Two joints of a robot arm each need a housing (400 a year) that joins two links at right angles and bears 56 N m. From the point where joint axis z meets outgoing axis x, in mm, an 84 gear unit, with a 46.8 hollow in its back, seats at z -16 with six M4 on a 76 circle; behind it sits a 32 × 7 bearing kept by a circlip, then a 60 stator from z -7 to 15, whose 56 end runs on to z 19. The turning flange seals in the same 84 bore, up to z -54. The next link's 79 spigot enters from x 64.5 to 54, with eight radial M4; a 1.3 mm rubber band covers their heads, flush with the port. Beyond the motor stand a circuit board on three M3 at radius 37, z 30, and a brake bracket on two M3 12 apart at z 23; a cap closes that end. Wires run from the spigot to the board, amid dust and splashes.

Two crossing barrels with a room, posts and a wire window inside would waste most of a solid block, so this is investment cast in A356. Only the seats, faces and threads are machined.

The barrel is 90 mm outside, which leaves a 3 mm wall round the 84 mm bore. An 8.5 mm web across the middle takes the gear's screws and the bearing. The gear and bearing seats both open to the front, so one setting can bore them in line. A thin sleeve behind the web holds the stator.

Three cast ribs carry the board and two more the brake bracket, so its load goes straight into the wall. A window beside the sleeve lets the wires up from the port.

The rim under the cap slopes by 17°. A level rim at its mean height, z 32, would cut into the port, whose top is at z 45. Sloped, it passes over the port and drops to z 18 opposite, where it lays the board's edge open to hand. The outside is painted.

The model, in CadQuery:

```python
"""Large housing."""

import math
import cadquery as cq

LEAD = 0.4  # lead-in chamfer
JOURNAL_GRIP = 0.01  # k5 and M6 bearing seats
CLEAR = {2.5: 2.9, 3: 3.4, 4: 4.5, 5: 5.5, 6: 6.6, 8: 9, 10: 11}  # ISO 273 medium
SUNK_HEAD = 2.24  # ISO 10642 head, in diameters
HEAD_SINK = 0.15  # heads that something lies over
BOARD_T = 1.6
WALL = 3  # housings
BAND_T = 1.3
NOSE_GAP = 1.2
SEAT_BOSS_WALL = 3.5
SEAT_BOSS_H = 3.5
BORE_GROOVE = 1.3
RUN_OUT = 0.15
RUN_OUT_W = 5
SEAL_LEAD = 1.4
CAP_WALL = 2
POCKET_DEPTH = 5
LOW_STANDOFF = 6
HIGH_STANDOFF = 10
POST_THREAD = 7.5
PLATE_T = 2
STAR_T = 1.5
STAR_DROP = 9.5
PIN_ANGLE = 120
HOLDER_GAP = 0.5
HOLDER_SPAN = 12


class Large:
    """A joint's frame lies where its axis (Z, toward the cap) meets its port's (X)."""

    d, out, port, collar, blend = 90, 65.85, 54, 10.5, 7.5
    top, rim_z, slant, post_r, cap_screw = 57, 32, 17, 37, (3, 8)
    spigot, radial, radials, rim, gear_l = 79, (4, 10), 8, 10, 29
    gear_pcd, gear_screw = 76, (4, 30)
    bearing_d, bearing_w, stator_d, stator_l, groove_d = 32, 7, 60, 26, 33.7

    port_d, bore = d - 0.4, d - 2 * WALL
    collar_d = port_d - 2 * BAND_T
    screw_z = collar / 2 + 0.3
    shoulder = collar - out
    nose = shoulder + NOSE_GAP
    gear_front = shoulder + rim
    gear_back = gear_front + gear_l
    bulkhead = gear_back + bearing_w + 1.5
    seat_d = bearing_d - JOURNAL_GRIP
    boss_d, seat_mouth = bearing_d + 2 * SEAT_BOSS_WALL, gear_back - SEAT_BOSS_H
    stator_z = bulkhead + 1
    sleeve_top = stator_z + stator_l - 4
    plate = top - POCKET_DEPTH - CAP_WALL - HIGH_STANDOFF - PLATE_T
    board = plate - LOW_STANDOFF - BOARD_T
    star = board - STAR_DROP
    holder = star + STAR_T + HOLDER_GAP
    notch_x = stator_d / 2 + 2.5


GEAR_SCREWS = 6


def polar(r, degrees):
    return r * math.cos(math.radians(degrees)), r * math.sin(math.radians(degrees))


def circle_of(d, count, start=0):
    return [polar(d / 2, start + 360 * k / count) for k in range(count)]


def profile(points):
    """Round piece from its half section (radius, z)."""
    return cq.Workplane("XZ").polyline(points).close().revolve(360, (0, 0, 0), (0, 1, 0))


def rod(d, z0, z1, at=((0, 0),)):
    """Round bosses from z0 to z1."""
    return cq.Workplane("XY", origin=(0, 0, z0)).pushPoints(at).circle(d / 2).extrude(z1 - z0)


def posts_of(j):
    return circle_of(2 * j.post_r, 3, 60)


def holder_screws(j, angle=PIN_ANGLE):
    (x, y), (u, v) = polar(j.post_r, angle), polar(HOLDER_SPAN / 2, angle + 90)
    return [(x - u, y - v), (x + u, y + v)]


def barrel(j):
    return cq.Workplane("XY").cylinder(2 * j.d, j.d / 2).rotate((0, 0, 0), (0, 0, 1), 180)


def housing_skin(j):
    """Barrel and port, blended, up to the slanted rim and the band."""
    port = cq.Workplane(cq.Plane((0, 0, 0), (0, 0, -1), (1, 0, 0))).circle(j.port_d / 2).extrude(j.d)
    skin = barrel(j).union(port)
    skin = skin.edges().filter(lambda e: e.geomType() not in ("LINE", "CIRCLE")).fillet(j.blend)
    # the slanted face between housing and cap: highest over the port
    rise = math.tan(math.radians(j.slant))
    keep = (
        cq.Workplane("XZ")
        .polyline([(-j.d, j.nose), (j.port, j.nose), (j.port, j.rim_z + j.port * rise), (-j.d, j.rim_z - j.d * rise)])
        .close()
        .extrude(j.d, both=True)
    )
    return skin.intersect(keep)


def motor_room(j):
    """The cast room behind the bulkhead, round the motor's sleeve, the three ribs that carry the board and the two that carry the brake."""
    floor = cq.Workplane("XY", origin=(0, 0, j.bulkhead))
    board_ribs = floor.polarArray(j.stator_d / 2 + 11, 60, 360, 3).rect(20, 7).extrude(j.board - j.bulkhead)
    brake_ribs = (
        cq.Workplane("XY", origin=(0, 0, j.bulkhead))
        .pushPoints([(j.stator_d / 2 + 10.3, s * HOLDER_SPAN / 2) for s in (-1, 1)])
        .rect(20, 6)
        .extrude(j.holder - j.bulkhead)
        .rotate((0, 0, 0), (0, 0, 1), PIN_ANGLE)
    )
    return (
        rod(j.bore, j.bulkhead, j.top)
        .rotate((0, 0, 0), (0, 0, 1), 180)
        .cut(rod(2 * j.notch_x, j.bulkhead, j.sleeve_top))
        .cut(board_ribs)
        .cut(brake_ribs)
    )


def port_room(j):
    """The cast room in the port, and the window through which the wires reach the board."""
    high = 0.3 * j.d - j.bulkhead - 1
    window = (
        cq.Workplane("YZ", origin=(j.notch_x + 1, 0, j.bulkhead + 1 + high / 2))
        .rect(0.36 * j.d, high)
        .extrude(j.port - j.notch_x - 1)
        .edges("|X")
        .fillet(4)
    )
    return (
        cq.Workplane("YZ")
        .circle((j.spigot - 1.2) / 2)
        .extrude(j.port + j.collar + 1)
        .cut(barrel(j))
        .union(window)
    )


def collar(j):
    end = j.port + j.collar
    return (
        cq.Workplane("XY")
        .polyline([(j.port, j.spigot / 2), (j.port, j.collar_d / 2), (end, j.collar_d / 2),
                   (end, j.spigot / 2 + LEAD), (end - LEAD, j.spigot / 2)])
        .close()
        .revolve(360, (0, 0, 0), (1, 0, 0))
    )


def countersink(j, depth, below=0):
    """Seat for an ISO 10642 screw whose head lies `below` the collar's face."""
    d, x = j.radial[0], j.port + j.screw_z
    hole, head = CLEAR[d] / 2, SUNK_HEAD * d / 2 + below
    return (
        cq.Workplane("XZ", origin=(x, 0, j.collar_d / 2))
        .polyline([(0, -depth), (hole, -depth), (hole, hole - head), (head, 0), (head, depth), (0, depth)])
        .close()
        .revolve(360, (0, 0, 0), (0, 1, 0))
        .rotate((x, 0, 0), (x, 0, 1), 45)
    )


j = Large

seat = j.gear_back + j.bearing_w
housing = (
    housing_skin(j)
    .union(rod(j.bore - 0.4, j.bulkhead, j.board))  # one rib stands above the rim
    .cut(motor_room(j))
    .cut(port_room(j))
    .union(collar(j))
    .cut(cq.Workplane("YZ", origin=(j.port - 1, 0, 0)).circle(j.spigot / 2).extrude(1))
)

# gear seat, bearing seat and stator seat
housing = housing.cut(
    profile([(0, j.nose), (j.bore / 2 + SEAL_LEAD * math.tan(math.radians(30)), j.nose), (j.bore / 2, j.nose + SEAL_LEAD), (j.bore / 2, j.gear_back),
             (j.seat_d / 2, j.gear_back), (j.seat_d / 2, seat),
             (j.bearing_d / 2 - 1.5, seat), (j.bearing_d / 2 - 1.5, j.stator_z), (j.stator_d / 2, j.stator_z),
             (j.stator_d / 2, j.sleeve_top), (0, j.sleeve_top)])
)

# the seat runs on into the hollow in the gear's back, for the circlip
r, groove = j.seat_d / 2, j.gear_back - BORE_GROOVE
housing = housing.union(
    profile([(r, j.seat_mouth + LEAD), (r + LEAD, j.seat_mouth), (j.boss_d / 2, j.seat_mouth), (j.boss_d / 2, j.gear_back),
             (j.groove_d / 2, j.gear_back), (j.groove_d / 2, groove), (r, groove)])
)

# the gear seat's boring tool runs out here
housing = housing.cut(
    cq.Workplane("XY", origin=(0, 0, j.gear_back - RUN_OUT_W))
    .circle(j.bore / 2 + RUN_OUT)
    .circle(j.bore / 2 - 1)
    .extrude(RUN_OUT_W)
)

housing = (
    housing
    .cut(rod(j.gear_screw[0], j.gear_back, j.bulkhead, circle_of(j.gear_pcd, GEAR_SCREWS, 30)))
    .cut(rod(j.cap_screw[0], j.board - POST_THREAD, j.board, posts_of(j)))
    .cut(rod(j.cap_screw[0], j.holder - POST_THREAD, j.holder, holder_screws(j)))
)

screw_seat = countersink(j, 5, HEAD_SINK)
for k in range(j.radials):
    housing = housing.cut(screw_seat.rotate((0, 0, 0), (1, 0, 0), 360 * (k + 0.5) / j.radials))

result = housing
```
